A toy dinosaur's left leg is a shell in two halves that swings 12° each way. Needed: the outer half, with armoured thigh and knee. 100,000 a year.

Datum: hip axis on the seam between the halves. x rearward, y up, z outward, in mm.

- Hip: a fixed post 5.2 to 5.4 across ends at z 4.7, under a screw with a 7.5 washer face.
- Inner half: sockets 5.0 across and 1.5 deep, with 2.6 through holes, at (0, -23.5) and (-10.5, 6).
- Foot: turns about (2, -42.5) on a cheek with a 5.2 hole, from z 3.5 to 5.2, and on a mirrored cheek on a pin of the inner half. Its top is hollowed to 8 radius about that axis. Its toes reach x -43.5, with their underside at y -68.1.
- Inside, a link 3.6 thick swings in the seam plane, from (-14, -10) to (-12, -52.5).
- Room: up to z 18.
- Load: 67 N on the foot, any way; drops from 850 mm.

The leg has to turn on the hip, carry the foot and look like armour, in one visible shell. ABS gives the surface and takes knocks. It is injection moulded and parted on the seam, with mostly 1.5 mm walls. The knee's dish leaves 1.0 mm, and the emblem beside the hip makes the wall 2.9 mm thick, where a sink mark may show.

At the hip a 5.5 mm hole runs on the post. Its outer face lies at z 4.5, so the washer face holds the leg with 0.2 mm of play and never clamps it. The screw sits at the bottom of a well.

The foot turns on a 5 mm pin moulded into this half, from z 3.2 to a shoulder at 5.4. Even if it took all 67 N straight, 1 mm from that shoulder, it would see about 6 MPa. The pin is cored, so that the disc outside doesn't sink.

A sideways pull at the toes is far worse. 67 N, 45.5 mm ahead of the ankle and 25.6 mm below it, has an arm of 52.2 mm and puts about 400 N on each of the two pins, 8.7 mm apart. That is 37 MPa at the shoulder, but the 6.6 mm post behind the pin, if it stood alone, would see about 79 MPa where it meets the outer wall, 5.75 mm from the load. ABS yields near 40 MPa, so eight 1.2 mm ribs tie the post to the shin and the ankle disc all round, from z 5.6 to the outer wall, 0.4 mm clear of the foot's cheek.

Each rib holds the post over 4.5 mm, or 5.4 mm², and whichever way the load points, the eight count as four in line with it. Even if they took it all, the push would give 400 / (4 x 5.4) = 19 MPa. Its moment, 3.5 mm from the ribs' middle, would give 400 x 3.5 / (4 x 5.4 x 3.3) = 20 MPa in shear. Together that is about 39 MPa, and the post's root takes a share of it. Four ribs would see twice as much. The ribs are nearly as thick as the wall, so faint sink marks may show round the ankle. The inner half's pin bears the same load, and its designer is asked for the same eight ribs.

Ribs and shoulder both come within a tenth of yield, so the first mouldings must be tried with 67 N sideways at the toes.

Spigots of 4.7 mm enter the inner half's sockets and align the seam. Their 1.8 mm pilots take tapping screws from the hidden side. A rib 2.3 mm from the seam guides the link.

The part in build123d (millimetres):

```python
"""Left outer leg. X rearward, Y up, Z outward from the seam; the origin lies 69.5 mm below the hip axis."""

import functools
import math
from itertools import accumulate
from build123d import *

RIB_DRAFT = 0.7  # ribs, bosses and bores, degrees
WALL = 1.5
RIB = 1.2
PLAY = 0.2  # on the diameter of moulded journals
C = "corner"  # marks a sharp point of an outline


def polar(at, length, degrees):
    return at[0] + length * math.cos(math.radians(degrees)), at[1] + length * math.sin(math.radians(degrees))


def sharp(*points):
    return [(*p, C) for p in points]


HIP = (0, 69.5)
KNEE = (0, 46)
ANKLE = (2, 27)
TRACK = 31.5  # from the middle to each leg's seam and each foot's centre line
THIGH = [(8.3, 53.3, C), (13.8, 60), (16.8, 68.5), (15.3, 76), (9.5, 83), (0.5, 86.8), (-9, 85), (-15.5, 79.5), (-19.8, 71), (-23, 60), (-23.7, 50), (-21.5, 41.5),
         (-17, 38), (-9.5, 39, C), (-5.5, 44.5), (1, 49.7)]
SHIN = [(-14, 42, C), (-12.5, 36), (-8, 28.5), (-4, 22.8), (2, 20.3), (8, 22.8), (10.6, 28.5), (9.8, 34.5), (5.5, 40.5, C), (2.5, 60, C), (-11.7, 60, C)]
EMBLEM = [(-12.6, 59, C), (-11.5, 65), (-7, 71.8), (-1, 74.6, C), (0, 64.8, C), (-6, 63.5), (-10.5, 60)]
THIGH_OUT, THIGH_IN, SHIN_HALF = 11.8, 10.5, 8.8
KNEE_D, ANKLE_D, DISC_OUT = 15.2, 12.2, 11.6
KNEE_DISH_D, KNEE_DISH, KNEE_BAR = 9.4, 0.5, 2.8  # a bar runs from the middle of the dish to its rear rim
HIP_RING_D, HIP_WELL_D = 16, 8.6
PILOT_D = 1.8
CLEAR_D = 2.6
WELL_D = 4.8
BOSS_D = 4.8
TUBE_D = 6.9
SPIGOT, SEAT = 1.5, 2.8  # a boss stands so far into the other half; the screw's head bears so far from the seam
LEG_SCREWS = [(KNEE, 10), ((-10.5, 75.5), 9.5)]  # from the inner side
CRANK_RISE = 11
CRANK = (HIP[0], HIP[1] + CRANK_RISE)
LINK_OFFSET = (-14, -10)  # the link's pivots lie so far from hip and ankle: a parallelogram, 14.5 wide at mid stroke
LINK_THICK = 3.6
LINK_EYE_D = 7.6
LINK_WAY = LINK_THICK / 2 + 0.3
LINK_GUIDE = 49
LINK_FENCES = ((-1, -12, 12), (1, -8, 4))  # keep the eye on its arc about the hip while the leg is fitted: inside or outside, from and to what angle
HIP_POST_D = 7
HIP_NECK_D = 5.2
HIP_STEP = 28.5
HIP_END = 36.2
ANKLE_PIN_D = 5
CHEEK_IN = 3.5
CHEEK_OUT = 5.2
ANKLE_RIBS, ANKLE_RIB_L = 8, 10  # brace the post behind the ankle pin all round; their reach from its axis
CRANK_PIN_D = 4.8
CRANK_PIN_END = 24.3


def tan(degrees):
    return math.tan(math.radians(degrees))


def contour(points, z=0, inset=0):
    """A closed outline through points, smooth except at corners, drawn in by inset."""
    flat = [Vector(p[0], p[1], z) for p in points]
    turn = math.copysign(1, sum(a.cross(b).Z for a, b in zip(flat, flat[1:] + flat[:1])))
    normals = [Vector(0, 0, turn).cross(b - a).normalized() for a, b in zip(flat, flat[1:] + flat[:1])]
    moved = [p + (m + n) * (inset / (1 + m.dot(n)) if q[-1] == C else inset / (m + n).length)
             for p, q, m, n in zip(flat, points, normals[-1:] + normals, normals)]
    count, corners = len(flat), [k for k, p in enumerate(points) if p[-1] == C]
    steps = lambda ks: [0, *accumulate((flat[a % count] - flat[b % count]).length for a, b in zip(ks, ks[1:]))]
    if not corners:
        return Wire([Edge.make_spline(moved, periodic=True, parameters=steps(range(count + 1)))])
    runs = [range(a, b + 1) for a, b in zip(corners, corners[1:] + [corners[0] + count])]
    return Wire([Edge.make_line(*(moved[k % count] for k in ks)) if len(ks) == 2
                 else Edge.make_spline([moved[k % count] for k in ks], parameters=steps(ks)) for ks in runs])


def pad(points, *levels, ruled=True):
    """A solid through one outline at several (z, inset) levels."""
    return Solid.make_loft([contour(points, z, inset) for z, inset in levels], ruled)


def prism(points, z0, z1, draft=RIB_DRAFT, inset=0):
    """An outline at z0, carried to z1 and narrowing on the way."""
    return pad(points, (z0, inset), (z1, inset + abs(z1 - z0) * tan(draft)))


def block(x0, y0, x1, y1, z0, z1, draft=RIB_DRAFT):
    return prism(sharp((x0, y0), (x1, y0), (x1, y1), (x0, y1)), z0, z1, draft)


def lathe(profile, plane=Plane.XY):
    """A round solid from (radius, height) points, about the plane's normal."""
    outline = Wire.make_polygon([(r, 0, z) for r, z in profile])
    return plane.location * Solid.revolve(Face(outline), 360, Axis.Z)


def turned(at, *steps):
    """A solid about Z at a point, from (diameter, z) steps."""
    return lathe([(0, steps[0][1]), *((d / 2, z) for d, z in steps), (0, steps[-1][1])], Plane((*at, 0)))


def post(at, d, z0, z1, draft=RIB_DRAFT):
    """A round post of diameter d at z0, narrowing toward z1 (or widening, with a negative draft)."""
    return turned(at, (d, z0), (d - 2 * abs(z1 - z0) * tan(draft), z1))


def disc(at, d, top, foot):
    """A round stud with a broken edge."""
    return turned(at, (d + 2 * (top - foot) * tan(3), foot), (d, top - 0.5), (d - 1, top))


def leg_form(high, outer, inset=0):
    """Thigh, shin and the two joint discs of one leg half, from the seam up; inset gives the room inside."""
    foot, top = -1 if inset else 0, high - inset
    levels = [(foot, 0, 0), (3.5, 0.5, 0), (top - 0.7, 3.2, 0.13), (top, 4.3, 0.15)] if outer else [(foot, 0, 0), (top - 1, 0.4, 0), (top, 1.3, 0)]
    thigh = lambda fall: [(x, y - fall * max(y - HIP[1], 0), *kind) for x, y, *kind in THIGH]  # the bevel is broadest over the hip
    shin_top, disc_top = SHIN_HALF - inset, DISC_OUT - inset
    with BuildPart() as form:
        add(Solid.make_loft([contour(thigh(fall), z, inset + bevel) for z, bevel, fall in levels], True))
        add(pad(SHIN, (foot, inset), (shin_top - 1.2, inset + 0.3), (shin_top, inset + 1.4)))
        add(disc(KNEE, KNEE_D - 0.8 - 2 * inset, disc_top + 0.4 if outer else top - 0.3, foot))
        add(disc(ANKLE, ANKLE_D - 0.6 - 2 * inset, disc_top, foot))
    return form.part


@functools.cache
def outer_leg_skin():
    with BuildPart() as skin:
        add(leg_form(THIGH_OUT, True))
        add(turned(HIP, (HIP_RING_D, THIGH_OUT - 0.5), (HIP_RING_D - 1.5, THIGH_OUT + 0.8)))
        add(pad(EMBLEM, (THIGH_OUT - 0.6, -0.5), (THIGH_OUT + 1.4, 0.2)))
        add(turned(HIP, (HIP_WELL_D + 3.4, THIGH_OUT), (HIP_WELL_D + 2, THIGH_OUT + 1.7)))
    return skin.part


def screw_column(at, well):
    """What a half keeps round a screw: a tube for the well, or a boss for the thread."""
    return post(at, TUBE_D if well else BOSS_D, -2, 30, -RIB_DRAFT)


def screw_well(at):
    return turned(at, (BOSS_D + 0.2, -1), (BOSS_D + 0.2, SPIGOT), (CLEAR_D, SPIGOT), (CLEAR_D, SEAT), (WELL_D, SEAT), (WELL_D + 54 * tan(RIB_DRAFT), SEAT + 27))


def pilot(at, mouth, end):
    """A cored hole for a tapping screw, with a lead-in."""
    way = math.copysign(1, end - mouth)
    return turned(at, (CLEAR_D, mouth - way), (CLEAR_D - 0.2, mouth), (PILOT_D, mouth + 0.4 * way), (PILOT_D - 2 * abs(end - mouth) * tan(0.55), end))


def screwed(half, screws, wells):
    """A half with its wells, or with the spigots and pilots that meet them."""
    with BuildPart() as part:
        add(half)
        if wells:
            add([screw_well(at) for at, _ in screws], mode=Mode.SUBTRACT)
        else:
            add([turned(at, (BOSS_D - 0.7, -SPIGOT), (BOSS_D - 0.1, 0.3 - SPIGOT), (BOSS_D - 0.1, 0.5)) for at, _ in screws])
            add([pilot(at, -SPIGOT, depth) for at, depth in screws], mode=Mode.SUBTRACT)
    return part.part


EYE_R, EYE_WAY = math.hypot(*LINK_OFFSET), math.degrees(math.atan2(LINK_OFFSET[1], LINK_OFFSET[0]))  # the link's eye, from the hip


def fence(way, start, end):
    """A curved rib beside the arc of the link's eye, with a lead-in at the seam.."""
    near = EYE_R + way * (LINK_EYE_D / 2 + 0.25)
    arcs = [[polar(HIP, r, EYE_WAY + a) for a in angles] for r, angles in ((near, (start, (start + end) / 2, end)), (near + way * RIB, (end, (start + end) / 2, start)))]
    return pad([p for a, b, c in arcs for p in ((*a, C), b, (*c, C))], (-0.5, 0.3), (0.5, 0), (THIGH_IN, -0.1))


def leg_half(outer):
    """One half of a leg, from the seam up, with what both halves have: ankle pin, link guide and the gap for the foot."""
    high, cheek = THIGH_OUT if outer else THIGH_IN, CRANK_PIN_D / 2 + WALL
    with BuildPart() as room:
        add(leg_form(high, outer, WALL))
        add([screw_column(at, not outer) for at, _ in LEG_SCREWS], mode=Mode.SUBTRACT)
        add(block(-16, LINK_GUIDE, -6, LINK_GUIDE + RIB, LINK_WAY + 0.2, 13, -RIB_DRAFT), mode=Mode.SUBTRACT)
        add(turned(ANKLE, (ANKLE_PIN_D - 0.8, CHEEK_IN - 0.3), (ANKLE_PIN_D, CHEEK_IN + 0.1), (ANKLE_PIN_D, CHEEK_OUT + 0.2), (6.6, CHEEK_OUT + 0.2), (6.8, 13)), mode=Mode.SUBTRACT)
        add([Location((*ANKLE, 0), 360 * k / ANKLE_RIBS) * block(2, -RIB / 2, ANKLE_RIB_L, RIB / 2, CHEEK_OUT + 0.4, 13, -RIB_DRAFT) for k in range(ANKLE_RIBS)], mode=Mode.SUBTRACT)
        if outer:
            add(post(HIP, HIP_WELL_D + 2.4, HIP_END - TRACK - 1.7, 13, -RIB_DRAFT), mode=Mode.SUBTRACT)
        else:
            add(post(HIP, HIP_POST_D + 2.8, TRACK - HIP_STEP + 1.5, 13, -RIB_DRAFT), mode=Mode.SUBTRACT)
            add(block(CRANK[0] - cheek, HIP[1] + 2, CRANK[0] + cheek, HIP[1] + 19, TRACK - CRANK_PIN_END, 13, -RIB_DRAFT), mode=Mode.SUBTRACT)
            add([fence(*each) for each in LINK_FENCES], mode=Mode.SUBTRACT)
    with BuildPart() as half:
        add(outer_leg_skin() if outer else leg_form(high, outer))
        add(room.part, mode=Mode.SUBTRACT)
        add(post(ANKLE, 2.6, 2, DISC_OUT - WALL), mode=Mode.SUBTRACT)
        add(block(-15, 15, 15, ANKLE[1] + 1.5, -1, CHEEK_OUT + 0.3) - post(ANKLE, 7, -2, 8, 0), mode=Mode.SUBTRACT)
    return screwed(half.part, LEG_SCREWS, not outer)


@functools.cache
def outer_leg():
    seat = HIP_END - TRACK - 0.2
    with BuildPart() as half:
        add(leg_half(True))
        add(turned(HIP, (HIP_NECK_D + PLAY + 0.1, 0), (HIP_NECK_D + PLAY + 0.1, seat), (HIP_WELL_D - 0.3, seat), (HIP_WELL_D, 15)), mode=Mode.SUBTRACT)
        with BuildSketch(Plane((*KNEE, DISC_OUT + 0.4 - KNEE_DISH))):
            Circle(KNEE_DISH_D / 2)
            SlotCenterPoint((KNEE_D / 2, 0), (0, 0), KNEE_BAR, mode=Mode.SUBTRACT)
        extrude(amount=2 * KNEE_DISH, mode=Mode.SUBTRACT)
        add(lathe([(3.2, DISC_OUT + 0.1), (3.5, DISC_OUT - 0.3), (4, DISC_OUT - 0.3), (4.3, DISC_OUT + 0.1)], Plane((*ANKLE, 0))), mode=Mode.SUBTRACT)
    return half.part


result = outer_leg()
```
